Background: the left elevator of a hand-launched drone turns behind a fixed tailplane half.

Datum: hinge axis at the body's root face, measured outboard.
- Space from 0 to 204, between the body and a fixed tip.
- It turns ±35° on a fixed 4 mm carbon rod along the whole hinge.
- The tailplane's cove has a radius of 6.0 at the root and 5.7 at the end.
- The surfaces run on from the tailplane's skins to a straight trailing edge 47 behind the hinge.
- A nylon horn, 1.6 thick, is glued in from below, centred at 10.2. Its foot lies 6 to 17 behind the hinge and reaches up to the hinge line.
- At neutral the pushrod pulls with up to 13 N, 15 below the hinge.
- Mass behind the hinge should be low.
- 50 are needed each year.

The horn brings in 13 N x 15 mm = 0.2 N m at one end, and everything beyond only carries air load. So the first 12.6 is solid round the horn's slot, and the rest is a hollow shell with a 0.6 skin. Foamed PLA keeps the mass down.

The nose is round about the hinge and 0.8 smaller than the cove, so it never closes the gap as it turns. It is 202.8 long, with 0.6 free at each end.

The rod's 4.3 bore is the bearing along the whole length, so the pressure is tiny and a bush would only add mass. An upright web joins the bore's sleeve to both skins.

Printed on the root face, the solid end holds well to the bed. The slot's flat roof is bridged at once, and breathers open both cells.

CAD program (FreeCAD, mm):

```python
"""Left elevator. x forward, y outboard from the body's root face, z up. The hinge axis lies at x = 55, z = 0."""

import FreeCAD as App
import Part
from FreeCAD import Vector
from math import copysign, cos, pi, sqrt

SKIN = 0.6
RIB = 0.9
PLAY = 0.3  # on diameter, round carbon that slides in
GLUE = 0.1
EDGE = 1.0  # thickness of trailing edges
TAIL_SPAN = 204
TAIL_ROOT, TAIL_END = (188, 180, 0.10), (136, 128, 0.10)
ROD_D = 4
TAIL_HINGE_X = 55
TAIL_GAP = 0.6
ARM_L = 15
HORN_T = 1.6
HORN_FOOT = (-17, -6)
ARM_PLANE = 10.2
FOIL_STEPS = 16
CHORDWISE = [(1 - cos(0.93 * pi * k / FOIL_STEPS)) / (1 - cos(0.93 * pi)) for k in range(-FOIL_STEPS, FOIL_STEPS + 1)]


def aerofoil(nose, chord, thickness, y):
    """Points of a symmetric NACA four-digit section: from the trailing edge over the top and back along the underside."""
    points = []
    for k, s in enumerate(CHORDWISE):
        half = 5 * thickness * chord * (0.2969 * sqrt(s) - 0.126 * s - 0.3516 * s**2 + 0.2843 * s**3 - 0.1036 * s**4) + EDGE / 2 * s
        points.append(Vector(nose - s * chord, y, copysign(half, FOIL_STEPS - k)))
    return points


TAIL = (aerofoil(*TAIL_ROOT, 0), aerofoil(*TAIL_END, TAIL_SPAN))


def section(y):
    root, tip = TAIL
    return [a + (b - a) * (y / TAIL_SPAN) for a, b in zip(root, tip)]


def height(x, y):
    """Top of the panel at a place. The underside mirrors it."""
    curve = Part.BSplineCurve()
    curve.interpolate(Points=section(y), Parameters=[float(k) for k in range(len(CHORDWISE))])
    nose, tail = float(FOIL_STEPS), 0.0
    for _ in range(40):
        middle = (nose + tail) / 2
        if curve.value(middle).x > x:
            nose = middle
        else:
            tail = middle
    return curve.value((nose + tail) / 2).z


NOSE_ROOT, NOSE_END = height(TAIL_HINGE_X, 0), height(TAIL_HINGE_X, TAIL_SPAN)


def nose_radius(y):
    """Radius of the round nose on the hinge line."""
    return NOSE_ROOT + (NOSE_END - NOSE_ROOT) * y / TAIL_SPAN


def spline(points):
    curve = Part.BSplineCurve()
    curve.interpolate(points)
    return curve.toShape()


def surface(y0, y1, inset=0.0):
    """The moving surface, or the room in it."""
    wires = []
    for y in (y0, y1):
        radius = nose_radius(y) - inset
        edge = section(y)[0]
        top = [Vector(TAIL_HINGE_X, y, radius)]
        for share in (0.3, 0.6, 0.88):
            x = TAIL_HINGE_X + (edge.x - TAIL_HINGE_X) * share
            top.append(Vector(x, y, height(x, y) - inset))
        if not inset:
            top.append(edge)
        under = [Vector(p.x, p.y, -p.z) for p in top]
        round_nose = Part.Arc(under[0], Vector(TAIL_HINGE_X + radius, y, 0), top[0]).toShape()
        wires.append(Part.Wire([spline(top), Part.LineSegment(top[-1], under[-1]).toShape(), spline(under[::-1]), round_nose]))
    return Part.makeLoft(wires, True, True)


def rod(d, x, start, end):
    """A round bar along the span."""
    return Part.makeCylinder(d / 2, end - start, Vector(x, start, 0), Vector(0, 1, 0))


y0, y1 = TAIL_GAP, TAIL_SPAN - TAIL_GAP
foot = ARM_PLANE + 2.4

# A hollow surface with a sleeve for the hinge rod. Its foot is solid where it takes the horn.
sleeve = rod(ROD_D + PLAY + 2 * SKIN, TAIL_HINGE_X, y0 - 1, y1 + 1)
sleeve.rotate(Vector(TAIL_HINGE_X, 0, 0), Vector(0, 1, 0), 90)  # the cylinder's seam lies in the web
web = Part.makeBox(SKIN, y1 - y0 + 2, 30, Vector(TAIL_HINGE_X - SKIN / 2, y0 - 1, -15))
room = surface(y0 + foot, y1 - RIB, SKIN).cut(sleeve).cut(web)

elevator = surface(y0, y1).cut(room)
elevator = elevator.cut(rod(ROD_D + PLAY, TAIL_HINGE_X, y0 - 1, y1 + 1))

# A breather for each cell
for x in (TAIL_HINGE_X + (nose_radius(y0) + (ROD_D + PLAY) / 2) / 2, TAIL_HINGE_X - 4.2):
    elevator = elevator.cut(rod(1.2, x, y0 - 1, y0 + foot + 1))

# The horn's slot, with a roof that is bridged in one layer
slot = Part.makeBox(
    HORN_FOOT[1] - HORN_FOOT[0] + 2 * GLUE,
    HORN_T + 2 * GLUE,
    ARM_L + GLUE,
    Vector(TAIL_HINGE_X + HORN_FOOT[0] - GLUE, ARM_PLANE - HORN_T / 2 - GLUE, -ARM_L),
)
elevator = elevator.cut(slot)

result = elevator
Part.show(result)
```
